This sheet closes the back of a small reject chute, on the side towards the track from which the operator lifts faulty connectors. Heights are from the deck, and x is from the chute's middle.

The chute's left wall has its outer face at x = −84. The right wall's outer face is upright at x = 45 up to 105 mm, then slopes out to x = 84 at 217 mm. Both walls end 2.5 mm in front of the track's face, and your sheet is joined to those ends. The track's front lip is 210 mm high. Connectors are lifted over it and dropped in, so nothing may catch them. They weigh a few grams. The hall is dry. We make 12 a year.

Only 2.5 mm lies between the walls and the track, so the back has to be a flat sheet without flanges. Stainless 304, 1.5 mm thick, leaves 1 mm of air to the track and is thick enough to weld to the walls.

Its outline is laser-cut flush with the outer faces of both walls. The sheet covers their ends, and the welds run along open outside corners. It stands on the deck, which leaves no gap for a connector to slip through.

The top is the one free edge. I stop it at 207 mm, 10 mm below the chute's mouth and 3 mm below the track's lip. A connector that has cleared the lip then clears the sheet too.

The model, in CadQuery:

```python
"""Chute back. x and z are as in the brief; y counts from the deck's front edge, with the track's face at y = 530."""

import cadquery as cq

SKIN = 1.5
HOUSING_Z0 = 207  # room for the workpiece, a connector housing
CHUTE_X0, CHUTE_X1 = -84, 84
CHUTE_Y0, CHUTE_Y1 = 486, 529
CHUTE_Z1 = 217
CHUTE_KNEE = (45, 105)


def chute_outline(foot):
    return [(CHUTE_X0, foot), (CHUTE_KNEE[0], foot), CHUTE_KNEE, (CHUTE_X1, CHUTE_Z1), (CHUTE_X0, CHUTE_Z1)]


housing_room = cq.Workplane("XY", origin=(CHUTE_X0, CHUTE_Y0, HOUSING_Z0)).box(
    CHUTE_X1 - CHUTE_X0, CHUTE_Y1 - CHUTE_Y0, CHUTE_Z1 - HOUSING_Z0, centered=False
)

piece = (
    cq.Workplane("XZ", origin=(0, CHUTE_Y1, 0))
    .polyline(chute_outline(0))
    .close()
    .extrude(SKIN)
    .cut(housing_room)
)

result = piece
```
